A lab vortex mixer's panel needs a face that shows the speed scale, marks two keys and keeps spills out. It lies in a 0.5 mm deep polypropylene recess, which widens from 67.8 mm at 22.2 mm below the knob's axis to 84.8 mm at 36.2 mm above, with 4.2 mm corners and a top edge bowed up 1 mm; a 12 mm washer stands on that axis, lamps shine through clear film at x = -18, 0 and 18, 26.2 mm up, and fingers press switches to 0.5 mm below the floor at x = ±30.7, 25.3 mm up, through openings 11 mm wide, 12.5 high. The 31 mm knob points to zero at 142° left of top, to each further 500 rpm after 41.5°, and to 3,200 rpm at 142° right; it is wiped with water, 70% ethanol and dilute bleach, and 10,000 are needed yearly.

A finger has to work the switches through this face while liquid stays out, so it is one unbroken film over both key openings. Polyester 0.15 mm thick bends the 0.5 mm needed and stands water, ethanol and dilute bleach. It sticks by a backing made for polypropylene, with 0.2 mm of play round its edge.

A laser engraves the marks 0.05 mm deep, then cuts the holes and the outline, so there is no printed ink to wipe off. The grooves round the keys are 13.5 mm across, just outside the openings. The thinned film therefore rests on the housing and doesn't bend with each press.

The scale's eight ticks start 17.6 mm from the axis, 2.1 mm outside the knob, so they stay in view. A 14 mm hole clears the washer, which bears on the housing and not on the film. The lamps shine through 2.6 mm holes, which the clear film behind closes.

The part in build123d (millimetres):

```python
"""Overlay."""

import math
from functools import cache
from build123d import *

OVERLAY_R = 4
OVERLAY_FOOT = (33.7, -22)
OVERLAY_HEAD = (42.2, 36)
KEYS = [(-30.7, 25.3), (30.7, 25.3)]
KEY_D = 13.5
LAMP_Y, WINDOW_D = 26.2, 2.6
LAMPS = [(x, LAMP_Y) for x in (-18, 0, 18)]
SCALE_R, SCALE_END, TICK_STEP, TICK_R, TICK_L, LINE_W, LINE_DEPTH = 18.5, 142, 41.5, 18.8, 2.4, 0.6, 0.05
TICKS = [-SCALE_END + k * TICK_STEP for k in range(7)] + [SCALE_END]
NUT_HOLE = 14
FILM_T = 0.15


@cache
def overlay_face(grow=0):
    (x0, y0), (x1, y1) = ((x + grow, y + math.copysign(grow, y)) for x, y in (OVERLAY_FOOT, OVERLAY_HEAD))
    with BuildSketch() as face:
        with BuildLine():
            Polyline((-x1, y1), (-x0, y0), (x0, y0), (x1, y1))
            ThreePointArc((x1, y1), (0, y1 + 1), (-x1, y1))
        make_face()
        fillet(face.vertices(), OVERLAY_R + grow)
    return face.sketch


@cache
def make_overlay():
    """Polyester film with the speed scale; the keys flex over openings in the housing, which end inside their grooves."""
    with BuildPart() as overlay:
        with BuildSketch():
            add(overlay_face())
            Circle(NUT_HOLE / 2, mode=Mode.SUBTRACT)
            with Locations(*LAMPS):
                Circle(WINDOW_D / 2, mode=Mode.SUBTRACT)
        extrude(amount=FILM_T)
        with BuildSketch(Plane.XY.offset(FILM_T)):
            with BuildLine():
                CenterArc((0, 0), SCALE_R, 90 - SCALE_END, 2 * SCALE_END)
            trace(line_width=LINE_W)
            with Locations(*[Rot(Z=-a) * Pos(Y=TICK_R) for a in TICKS]):
                Rectangle(LINE_W, TICK_L)
            with Locations(*KEYS):
                Circle((KEY_D + LINE_W) / 2)
                Circle((KEY_D - LINE_W) / 2, mode=Mode.SUBTRACT)
        extrude(amount=-LINE_DEPTH, mode=Mode.SUBTRACT)
    return overlay.part


result = make_overlay()
```
